- Job: lower body of a wheeled robot base; encloses a steel frame that carries the payload.
- Datum: middle of the belly, x forward, y left, z up (mm).
- Frame: 350 x 278, on the floor; six M4 screws at x -100, 30, 100, y ±126.
- Axles: 16 diameter at x ±146, z 18, in grommets for 25 holes. Wheels 256 x 74, centred at y ±203.
- Upper body: meets at z 138.5 on a 472 x 310 outline with corners cut 34 x 17; foam cord 1.6 x 2; eight M4 screws 8 inside the edge, their nuts put in from outside. Each nut sits in a PA12 block 18 wide, 15.5 high and 12.4 deep, glued behind the wall to seal the nut's slot; the block's tongue, 2 high, fills the top of the slot.
- Front, x 202: M5 contacts at y ±30, z 60.
- Rear, x -202, z 60: 19 button at y 55, 12 jack at y -40, 16 USB at y -80.
- Rear, x -236, z 117: 16 stop at y 40, 19 start at y -40.
- Right side: 12 jack at x 0, z 94.
- Splashes, sun, knocks. 100 a year.

The frame takes the payload, so this is a cover that must seal and survive knocks. ASA stands sunlight. Injection moulding gives the whole tub with its openings in one piece, with 2.5 mm walls. They thin to 1.3 at the foot of the two side nut blocks, which back them, and thicken to 4.6 in the cut corners just above the wells and to 5.3 just above the pocket of the right side's jack, where sink marks may show.

The tub opens upward and its sides lean inward going down, so the core draws out. Upright faces have 0.6 degrees of draft. Every hole in the walls runs straight along x or y, including the nut slots in the slanting corners, so that slides can form them. Outside, the cut corners lean outward by 3.7 degrees going down, so the slides for their nut slots must form these faces too, and below them the hollows behind the end walls, which open into the wells but are closed underneath.

Shallow wells with floors at y ±145.5 give upright faces for the axle grommets. Recesses at both ends set the contacts and rear sockets 33 mm behind the end faces, out of the way of knocks. The stop and start buttons stay on the rear face, where a hand reaches them.

The rim has a rebate 1.4 deep, which squeezes the 2 mm cord by 30%. Ribs 1.4 thick at the top stand on the roofs of the wells.

The model, in CadQuery:

```python
"""Shell. The origin is on the ground under the middle of the belly, so z is 110 more here than in the brief."""

import math
import cadquery as cq

WHEELBASE = 292
TYRE_D = 256  # 70/65-6.5, sold as 10 inch
AXLE_Z = TYRE_D / 2
BELLY_Z = 110
SEAM_Z = 248.5
WHEELS = {  # end, side
    "front left": (1, 1),
    "front right": (1, -1),
    "rear left": (-1, 1),
    "rear right": (-1, -1),
}
SEAM_PLAN = (236, 138, 202, 155)
END_X, SIDE_Y = SEAM_PLAN[0], SEAM_PLAN[3]
BELLY_X, BELLY_Y = 207, 146.5
CHIN_Z = 138  # the end faces turn under from here
WALL = 2.5
WELL_Y, WELL_Z, WELL_TOP_X, WELL_BELLY_X, WELL_R = 145.5, 218, 112, 42, 18
RECESS_X, RECESS_Z, RECESS_TOP_Y, RECESS_BELLY_Y, RECESS_R = 202, 208, 102.5, 111, 9
DOCK_STEP = (69, 11, 0.6)  # width, height and depth of the step at the foot of the front recess
DRAFT = 0.6  # on the upright walls
LEAN = math.tan(math.radians(DRAFT))
LIP_H = 2
SEAM_SEAL_INSET = 1.1
SEAM_REBATE = 1.4
SEAM_INSET, CORNER_SCREW = 8, 22.5  # the screws' distance from the seam's edge, and along a cut corner
CORNER_WAY = math.degrees(math.atan2(SEAM_PLAN[0] - SEAM_PLAN[2], SEAM_PLAN[3] - SEAM_PLAN[1]))
CORNER_X, CORNER_Y, _ = (
    cq.Location((SEAM_PLAN[0], SEAM_PLAN[1], 0), (0, 0, 1), CORNER_WAY) * cq.Location((-SEAM_INSET, CORNER_SCREW, 0))
).toTuple()[0]
SEAM_SCREWS = [  # x, y and the way that the nut's slot opens
    *[(s * (END_X - SEAM_INSET), 0, 90 - s * 90) for s in (1, -1)],
    *[(0, s * (SIDE_Y - SEAM_INSET), s * 90) for s in (1, -1)],
    *[(e * CORNER_X, s * CORNER_Y, s * (90 - e * (90 - CORNER_WAY))) for e in (1, -1) for s in (1, -1)],
]
NUT_SLOT_W, NUT_SLOT_H, NUT_SLOT_Z = 12, 3.8, 242.3  # the nut's room in its block, and z of its roof; the slot in the wall runs HOOK_H higher, for the tongue
BLOCK_W = 18
BLOCK_H = 15.5
BLOCK_FACE = 5.9
HOOK_H = 2  # each block's tongue hooks under the wall above its slot, which so takes the screw's pull
RIB_T = 1.4
RIB_X = (60, 120, 180)
CHARGE_Z, CHARGE_Y, CHARGE_WELL_D = 204, 150, 15  # the round pocket in the right wall
PANEL_Z, POWER_Y, JACK_Y, USB_Y = 170, 55, -40, -80  # in the rear recess
BUTTON_Z, STOP_Y, START_Y = 227, 40, -40  # on the rear face, where the stop's head stands free for a palm
CONTACT_Y = 30  # in the front recess
SHELL_SCREWS = [(x, s * 126) for x in (-100, 30, 100) for s in (1, -1)]
GROMMET_HOLE = 25
CLEAR = {2: 2.4, 2.5: 2.7, 3: 3.4, 4: 4.5, 5: 5.5, 6: 6.6}  # clearance holes
BOTH = (1, -1)


def polar(radius, angle):
    return radius * math.cos(math.radians(angle)), radius * math.sin(math.radians(angle))


def facing(point, way, across=None):
    """A plane whose z points along way."""
    return cq.Plane(point, across or ((0, 1, 0) if way[0] else (1, 0, 0)), way)


def on_panel(end, y, z=PANEL_Z):
    """A plane on the back wall of the front or rear recess, with x upward."""
    return facing((end * (RECESS_X + LEAN * (z - PANEL_Z)), y, z), (end, 0, -LEAN), (end * LEAN, 0, 1))


def on_side(side, x, y, z):
    """A plane on a side wall, with x forward."""
    return facing((x, side * y, z), (0, side, -LEAN))


POWER_BUTTON, OUTPUT_JACK, USB_SOCKET = (on_panel(-1, y) for y in (POWER_Y, JACK_Y, USB_Y))
STOP_BUTTON, START_BUTTON = (
    facing((LEAN * (SEAM_Z - BUTTON_Z) - END_X, y, BUTTON_Z), (-1, 0, -LEAN), (-LEAN, 0, 1)) for y in (STOP_Y, START_Y)
)
CONTACTS = [on_panel(1, s * CONTACT_Y) for s in BOTH]
CHARGE_SOCKET = on_side(-1, 0, CHARGE_Y, CHARGE_Z)
GROMMETS = [on_side(side, end * WHEELBASE / 2, WELL_Y, AXLE_Z) for end, side in WHEELS.values()]


def beyond(plane, inset=0):
    """A block that fills all the room in front of a plane."""
    return cq.Workplane(plane).workplane(offset=-inset).rect(2000, 2000).extrude(1000)


def outline(points, radius=0, grow=0):
    """A sketch through anticlockwise points, grown all round, with rounded corners."""
    wire = cq.Wire.makePolygon([cq.Vector(x, y, 0) for x, y in points], close=True)
    if grow:
        wire = wire.offset2D(grow, "intersection")[0]
    shape = cq.Sketch().face(wire)
    if radius:
        shape = shape.vertices().fillet(radius).reset()
    return shape


def plan(inset):
    """The body's eight-sided outline at the seam."""
    end_x, end_y, side_x, side_y = SEAM_PLAN
    half = [(end_x, end_y), (side_x, side_y), (-side_x, side_y), (-end_x, end_y)]
    return outline(half + [(-x, -y) for x, y in half], grow=-inset)


def recess(inset):
    """The hollow under the front face."""
    splay = (RECESS_BELLY_Y - RECESS_TOP_Y) / (RECESS_Z - BELLY_Z)
    foot_y, foot_z = RECESS_BELLY_Y + 40 * splay, BELLY_Z - 40
    mouth = outline([(foot_y, foot_z), (RECESS_TOP_Y, RECESS_Z), (-RECESS_TOP_Y, RECESS_Z), (-foot_y, foot_z)], RECESS_R + inset, inset)
    face = mouth.faces().val().moved(cq.Location(cq.Plane.named("YZ", (RECESS_X - 10, 0, 0))))
    return (
        cq.Workplane(obj=cq.Solid.extrudeLinear(face, cq.Vector(70, 0, 70 * LEAN)))
        .intersect(beyond(on_panel(1, 0), inset))
        .faces("<X")
        .edges()
        .fillet(RECESS_R - 1 + inset)
    )


def hull(inset):
    """The lower body as a solid, with every face but the seam moved in."""
    over = SEAM_Z + 10
    over_x, chin_x = END_X + 10 * LEAN, END_X - (SEAM_Z - CHIN_Z) * LEAN
    over_y = SIDE_Y + (SIDE_Y - BELLY_Y) * 10 / (SEAM_Z - BELLY_Z)
    side_view = [(-over_x, over), (-chin_x, CHIN_Z), (-BELLY_X, BELLY_Z), (BELLY_X, BELLY_Z), (chin_x, CHIN_Z), (over_x, over)]
    end_view = [(-over_y, over), (-BELLY_Y, BELLY_Z), (BELLY_Y, BELLY_Z), (over_y, over)]

    def full_width(sketch):
        return cq.Workplane("XZ", origin=(0, over_y, 0)).placeSketch(sketch).extrude(2 * over_y)

    lengthwise = (
        cq.Workplane("YZ", origin=(-END_X - 1, 0, 0))
        .placeSketch(outline(end_view, grow=-inset))
        .extrude(2 * (END_X + 1))
    )
    body = (
        full_width(outline(side_view, grow=-inset))
        .intersect(lengthwise)
        .cut(beyond(cq.Plane.XY((0, 0, SEAM_Z))))
    )
    for end, side in WHEELS.values():
        corner = cq.Vector(end * END_X, side * SEAM_PLAN[1], SEAM_Z)
        along = cq.Vector(end * SEAM_PLAN[2], side * SIDE_Y, SEAM_Z) - corner
        down = cq.Vector(end * chin_x, side * BELLY_Y, CHIN_Z) - corner
        out = down.cross(along).normalized() * (end * side)
        upright = beyond(cq.Plane(corner, along, cq.Vector(out.x, out.y, -LEAN)), inset)
        if inset:
            body = body.cut(upright)
        else:  # the cut corner overhangs, so in the wheel well it is cored out behind the end wall
            core = (
                full_width(outline(side_view, grow=-WALL - 0.5))
                .intersect(upright)
                .cut(beyond(cq.Plane.XY((0, 0, WELL_Z))))
            )
            body = body.cut(beyond(cq.Plane(corner, along, out))).cut(core)
        low_x, low_z = 2 * WELL_BELLY_X - WELL_TOP_X, 2 * BELLY_Z - WELL_Z
        well = [(end * x, z) for x, z in ((low_x, low_z), (END_X + 40, low_z), (END_X + 40, WELL_Z), (WELL_TOP_X, WELL_Z))][::end]
        body = body.cut(
            full_width(outline(well, WELL_R + inset, inset)).intersect(beyond(on_side(side, 0, WELL_Y - inset, AXLE_Z)))
        )
    hollow = recess(inset)
    return body.cut(hollow).cut(hollow.rotate((0, 0, 0), (0, 0, 1), 180))


def drafted(point, length, width, height, turn=0):
    """A rib, boss or pocket that widens from its tip at a point; a negative height runs down."""
    x, y, z = point
    grow = 2 * abs(height) * LEAN
    base = cq.Plane((x, y, z + height), (*polar(1, turn), 0), (0, 0, -1 if height > 0 else 1))
    return cq.Workplane(base).rect(length + grow, width + grow).extrude(abs(height), taper=DRAFT)


def shell_room():
    rebate = (
        cq.Workplane("XY", origin=(0, 0, SEAM_Z))
        .placeSketch(plan(SEAM_SEAL_INSET - 0.05), plan(SEAM_SEAL_INSET).moved(cq.Location((0, 0, -SEAM_REBATE))))
        .loft(ruled=True)
    )
    room = hull(WALL).union(rebate)
    for x, y, turn in SEAM_SCREWS:  # seats of the nut blocks
        dx, dy = polar(BLOCK_FACE - BLOCK_H * LEAN - 3, turn)
        room = room.union(drafted((x + dx, y + dy, SEAM_Z - BLOCK_H), 6, BLOCK_W + 0.4, BLOCK_H, turn))
    for x in RIB_X[1:]:
        for e in BOTH:
            for s in BOTH:
                room = room.cut(drafted((e * x, s * (WELL_Y + 10), SEAM_Z - LIP_H - 1), RIB_T, 21, WELL_Z - SEAM_Z))
    # pad behind the charge socket
    return room.cut(drafted((0, WALL - CHARGE_Y - 5 - 10 * LEAN, CHARGE_Z + 10), 20, 10, BELLY_Z - CHARGE_Z))


def shell_ports():
    """The pins and blades that leave the holes in the shell's walls, each along x or y."""
    holes = [*[(place, GROMMET_HOLE) for place in GROMMETS], *[(place, CLEAR[5]) for place in CONTACTS],
             (POWER_BUTTON, 19.2), (START_BUTTON, 19.2), (STOP_BUTTON, 16.2), (USB_SOCKET, 16.2), (OUTPUT_JACK, 12.2), (CHARGE_SOCKET, 12.2)]
    pins = []
    for place, diameter in holes:
        way = tuple(round(v) for v in place.zDir.toTuple())
        pins.append(cq.Workplane(facing(place.origin, way)).workplane(offset=-2 * WALL).circle(diameter / 2).extrude(70))
    for x, y, turn in SEAM_SCREWS:
        way, width = ((0, math.copysign(1, y), 0), abs(polar(NUT_SLOT_W, turn)[1])) if y else ((math.copysign(1, x), 0, 0), NUT_SLOT_W)
        dx, dy = polar(SEAM_INSET, turn)
        mouth = (x + dx, y + dy, NUT_SLOT_Z + (HOOK_H - NUT_SLOT_H) / 2)
        pins.append(cq.Workplane(facing(mouth, way)).workplane(offset=-3 * WALL).rect(width, NUT_SLOT_H + HOOK_H).extrude(40))
    pins.append(cq.Workplane(CHARGE_SOCKET).circle(CHARGE_WELL_D / 2).extrude(10, taper=-2))
    return pins


tub = hull(0).cut(shell_room())
for pin in shell_ports():
    tub = tub.cut(pin)
tub = tub.cut(cq.Workplane("XY", origin=(0, 0, BELLY_Z)).pushPoints(SHELL_SCREWS).circle(CLEAR[4] / 2).extrude(WALL))
width, height, depth = DOCK_STEP
step = [(-1, width / 2 + 0.3), (height, width / 2), (height, -width / 2), (-1, -width / 2 - 0.3)]
tub = tub.cut(cq.Workplane(on_panel(1, 0, BELLY_Z)).workplane(offset=-depth).polyline(step).close().extrude(2 * depth))

result = tub
```
